We need the jaw on which pipe lies in a portable pipe vise. Two of them face each other on sloping seats and form a 120° V; that makes 6,000 a year.

Measure from the root of the V, along the slope. The seat is flat, 27.4 mm wide and about 69 mm long, centred at 15.5 mm, and lies 10 mm below the gripping face. A tapped M6 hole stands square to it at its centre, for a countersunk screw with a 90° head, 13.44 mm across at the sharp edge. Steel pipe of 10.5 to 89.1 mm outside lies lengthwise and touches the face between 3 and 26 mm from the root.

The screw above clamps with 10 kN, which presses 5.8 kN square on each jaw. The pipe must not turn while it is threaded. Expect cutting oil and rain. Fitters change worn jaws on site.

The pipe tries to turn, so the teeth are straight ridges along it: nine of them at 3 mm pitch, 1.5 mm deep, each a sharp 90° edge. Their tips run from 3.5 to 27.5 mm from the root, so the smallest pipe rests on the first and the largest between the last two.

C45 flat bar hardens well enough to bite steel pipe. It is sawn to 68 mm, drilled and toothed while soft, then hardened and blackened. The grooves run out at both ends, so a cutter passes straight through.

The block is 27 mm wide and 10 mm thick, which leaves 0.2 mm a side in the seat. The 6.6 mm hole has a countersink 16.4 mm across at the tips. That sinks the screw's head 1.5 mm, level with the tooth roots, where the pipe can't touch it. One screw frees the jaw.

The part in FreeCAD (millimetres):

```python
"""Lower jaw. z = 0 at the tips of its teeth; x = 0 at its screw, 15.5 mm along the slope from the root of the V."""

import FreeCAD as App
import Part
from FreeCAD import Vector

LOWER_WIDTH = 27
LOWER_THICK = 10
LOWER_LENGTH = 68
TOOTH_PITCH = 3
TOOTH_DEPTH = TOOTH_PITCH / 2  # the flanks meet in a sharp edge of 90 degrees
JAW_HOLE = 6.6
JAW_SCREW_HEAD = 13.44
JAW_SCREW_SUNK = 1.5
JAW_SINK = JAW_SCREW_HEAD + 2 * JAW_SCREW_SUNK
OVERCUT = 1  # the cutters stand this far above the teeth

# valleys and tips by turns, with a valley at either side
teeth = [
    Vector(-LOWER_WIDTH / 2 + i * TOOTH_PITCH / 2, -LOWER_LENGTH / 2, 0 if i % 2 else -TOOTH_DEPTH)
    for i in range(2 * (LOWER_WIDTH // TOOTH_PITCH) + 1)
]

profile = Part.makePolygon(
    teeth
    + [
        Vector(LOWER_WIDTH / 2, -LOWER_LENGTH / 2, -LOWER_THICK),
        Vector(-LOWER_WIDTH / 2, -LOWER_LENGTH / 2, -LOWER_THICK),
        teeth[0],
    ]
)
jaw = Part.Face(profile).extrude(Vector(0, LOWER_LENGTH, 0))

hole = Part.makeCylinder(
    JAW_HOLE / 2, LOWER_THICK + 2 * OVERCUT, Vector(0, 0, -LOWER_THICK - OVERCUT)
)
# a 90 degree countersink, as deep as its radius
sink = Part.makeCone(
    0, JAW_SINK / 2 + OVERCUT, JAW_SINK / 2 + OVERCUT, Vector(0, 0, -JAW_SINK / 2)
)

result = jaw.cut(hole).cut(sink)
Part.show(result)
```
